A short roller chain drives each wheel of a tugger, close beside the tyre. This piece covers the chain's upper half; another covers the lower. Datum: midway between the shafts, on the carrying plate's outer face; x outward, y along the chain, z up, in mm.

- Plate 8 thick, edge at z 47, with M4 threads in the edge at y ±50.
- Chain centred at x 18, its connecting link reaching 10.1 each way. It reaches y −91 to 88 and z 36.
- Through the outer side pass a wheel hub, 53 across at y −54.7, and a sprocket boss, 40 across at y 54.7, which moves 3 either way for tensioning.
- The motor's screw heads stand 6 off the plate, on washers 16 across. The upper two are at z 36.8, y 17.9 and 91.5, and move with the boss.
- The tyre's side turns at x 34.
- No opening may admit a 12 mm finger.
- It must come off with wheel and motor in place.
- 400 a year; wet dust from the floor.

Only 5.9 mm lies between the chain's widest link and the tyre, so the wall has to be thin. I use 1.5 mm S235, with its inner face at x 30.5 and its outer at 32. That leaves 2.4 mm to the link and 2 mm to the tyre.

It is a folded half box, 200 mm long, split at the shafts' height. The openings for hub and boss are half circles, so the guard lifts straight off after two screws. The hub's is 58 mm across, a gap of 2.5 mm. The boss's is 48 mm: a gap of 4 mm, of which tensioning takes up to 3, and never more than 7 on the other side. The end walls start 8 mm from the plate, so the one at the motor clears its screw heads by 2 mm. No finger enters any of these.

The top flange lies on the plate's edge and takes the M4 screws in 4.5 mm holes. The long wall is folded first, then the ends. The blank is tumbled and the finished guard zinc-plated.

CAD program (build123d, mm):

```python
"""Upper guard. Here x counts from the plate's inner face, 8 mm inward of the brief's datum; y and z are the brief's."""

import math
from build123d import *

PLATE_T = 8
TRACK = 310
WHEEL_W = 50
BEAM_X = 88
PLATE_Z = 47
CHAIN_PITCH = 9.525
MOTOR_TEETH, WHEEL_TEETH, SPAN_LINKS = 17, 21, 12


def rollers(teeth):
    """The rollers' centres round a sprocket, from the one on +x."""
    return [Vector(CHAIN_PITCH / 2 / math.sin(math.pi / teeth), 0).rotate(Axis.Z, 360 * k / teeth) for k in range(teeth)]


WHEEL_WRAP, MOTOR_WRAP = [[rollers(teeth)[k] * side for k in range(-(teeth // 4), teeth // 4 + 1)] for teeth, side in ((WHEEL_TEETH, -1), (MOTOR_TEETH, 1))]
SPAN = WHEEL_WRAP[0] - MOTOR_WRAP[-1]
MOTOR_Y = SPAN.X + math.sqrt((SPAN_LINKS * CHAIN_PITCH) ** 2 - SPAN.Y ** 2)
GUARD_L, GUARD_T, GUARD_SCREW_Y, GUARD_WHEEL_HOLE, GUARD_MOTOR_HOLE = 200, 1.5, 50, 58, 48
UP = (0, 0, 1)
LEFT = (1, 0, 0)
ON = (Align.CENTER, Align.CENTER, Align.MIN)
CLEAR = {3: 3.4, 4: 4.5, 5: 5.5, 6: 6.6, 8: 9}


def outline(*corners):
    """A sketch through corners (u, v); a third number rounds that corner."""
    with BuildSketch() as sketch:
        Polygon(*[corner[:2] for corner in corners], align=None)
        for u, v, *radius in corners:
            if radius:
                fillet(sketch.vertices().sort_by_distance((u, v, 0))[0], radius[0])
    return sketch.sketch


def bent(t, *path):
    """The section of a folded sheet that lies left of the path. Inside radii are t, or a corner's third number."""
    points = [Vector(*corner[:2]) for corner in path]
    normals = [(b - a).normalized().rotate(Axis.Z, 90) for a, b in zip(points, points[1:])]
    near, far = [path[0]], [tuple(points[0] + normals[0] * t)[:2]]
    for corner, point, before, after in zip(path[1:], points[1:], normals, normals[1:]):
        inside, left = (*corner[2:], t)[0], before.cross(after).Z > 0
        mitre = point + (before + after) * (t / (1 + before.dot(after)))
        near.append((point.X, point.Y, inside + t * left))
        far.append((mitre.X, mitre.Y, inside + t * (not left)))
    return outline(*near, path[-1], tuple(points[-1] + normals[-1] * t)[:2], *far[::-1])


def holes(mouths, way, d, depth, sink=0):
    """Holes from each mouth along way, countersunk at 90 degrees to the diameter sink."""
    with Locations(*[Plane(mouth, z_dir=way) for mouth in mouths]):
        Cylinder(d / 2, depth, align=ON, mode=Mode.SUBTRACT)
        if sink:
            Cone(sink / 2, d / 2, (sink - d) / 2, align=ON, mode=Mode.SUBTRACT)


def both(size):
    return -size, size


motor_side = 1

wall, end = TRACK / 2 - WHEEL_W / 2 - BEAM_X - 2 - GUARD_T, GUARD_L / 2 - GUARD_T
with BuildPart() as guard:
    extrude(Plane.XZ * bent(GUARD_T, (0.2, PLATE_Z), (wall, PLATE_Z), (wall, 0.5)), end - GUARD_T, both=True)
    extrude(Plane.YZ.offset(2 * PLATE_T) * bent(GUARD_T, (-end, 0.5), (-end, PLATE_Z), (end, PLATE_Z), (end, 0.5)), wall - GUARD_T - 2 * PLATE_T, dir=LEFT)
    holes([(wall, motor_side * MOTOR_Y / 2, 0)], LEFT, GUARD_MOTOR_HOLE, GUARD_T)
    holes([(wall, -motor_side * MOTOR_Y / 2, 0)], LEFT, GUARD_WHEEL_HOLE, GUARD_T)
    holes([(PLATE_T / 2, y, PLATE_Z) for y in both(GUARD_SCREW_Y)], UP, CLEAR[4], GUARD_T)

result = guard.part
```
